- Place: across the exhaust of a breaker's arc chamber, between the arc plates and the terminals.
- Job: let hot gas out in a fault, but break up the jet and hold back the arc.
- The chamber is 58 mm wide. From the breaker's back, the opening runs from z 33 to z 99.
- Both side walls have a groove. The grooves' floors are 62.6 mm apart and the grooves 2.4 mm wide at their narrowest. They are open at z 68, where the case halves part, and the baffle is dropped in from there.
- A short blast of gas and arc, a few times in the breaker's life.
- 40,000 a year.

A plate held by its edges needs no fastening: 62 mm wide, it sits about 2 mm deep in each groove, and the upper case half traps it. It stands 65.8 mm high, with 0.2 mm to spare. For vulcanised fibre that would be too little: damp air can swell it by about 1%, or 0.7 mm here. I use BMC, which hardly swells.

BMC withstands a short arc without leaving a conducting track as readily as many plastics do, and 40,000 a year carry the cost of a mould. A gate along one side edge lets it flow lengthwise through the bars between the slots, so that weld lines, where BMC is weakest, fall in the short webs.

The vents are a compromise between flow and strength. I use 21 slots, 16 x 5 mm, lying across in seven rows of three. Each opens about 75 mm², together 1,570 mm², or some 41% of the exhaust's cross-section. The bars between the rows are 3.1 mm high and run unbroken from side to side, to carry the blast to the grooves. Webs 2 mm wide tie them together. How much arc comes through must be seen in the breaking tests.

A flat fibre sheet, 2 mm thick, with 21 upright slots of 17 x 5 mm in three rows, would be too weak for a heavy fault. It is held only at its sides, 58 mm apart, and at mid-width just 14.8 mm of its height is uncut. Each bar of pressure across it puts some 216 N on the 2,156 mm² between the vents, and so 216 x 58 / 8 / (14.8 x 2² / 6), or about 159 MPa, in the fibre. That breaks near 100 MPa, at some 0.6 bar, and the gas can reach several.

The moulding is therefore thickened to 6 mm toward the terminals over a width of 56 mm. It stays 2 mm thick in the grooves and below z 37, where it passes screw heads that reach z 36.5. The thin edges span only 1 mm from the thick part to the grooves, so they bend little. At mid-width 26.8 mm of the height is 6 mm thick. Each bar now puts some 226 N on the 2,260 mm² between the vents, and so 226 x 58 / 8 / (26.8 x 6² / 6), or about 10 MPa, in the BMC. That breaks near 80 MPa, at some 8 bar.

CAD program (CadQuery, mm):

```python
"""Baffle, a BMC moulding, drawn lying flat: y is the height from the breaker's back, which the brief calls z.

The terminals are on the side of negative z.
"""

import cadquery as cq

PLAY = 0.2
CEILING = 99
CHAMBER = 29
COPPER = 5
PAD = 28
PAD_TOP = PAD + COPPER
EDGE_T = 2
GRID_T = 6
GRID_W = 56
GRID_FOOT = 37  # passes over screw heads that reach 36.5
CALIBRATION_D = 80

vented = True

sheet = (
    cq.Workplane("XY", origin=(0, (PAD_TOP + CEILING - PLAY) / 2, 0))
    .box(2 * (CHAMBER + 2), CEILING - PLAY - PAD_TOP, EDGE_T)
)

if vented:
    grid = (  # thickened toward the terminals, against the blast
        cq.Workplane("XY", origin=(0, (GRID_FOOT + CEILING - PLAY) / 2, (EDGE_T - GRID_T) / 2))
        .box(GRID_W, CEILING - PLAY - GRID_FOOT, GRID_T)
    )
    sheet = sheet.union(grid)
    openings = (  # drawn without the mould's draft of half a degree
        cq.Workplane("XY", origin=(0, (GRID_FOOT + CEILING - PLAY) / 2, 0))
        .rarray(18, 8.1, 3, 7)
        .slot2D(16, 5)
        .extrude(GRID_T, both=True)
    )
else:  # another sheet of the breaker, closed but for a hole for adjusting tools
    openings = (
        cq.Workplane("XY", origin=(0, CALIBRATION_D, 0))
        .circle(11 / 2)
        .extrude(EDGE_T, both=True)
    )

result = sheet.cut(openings)
```
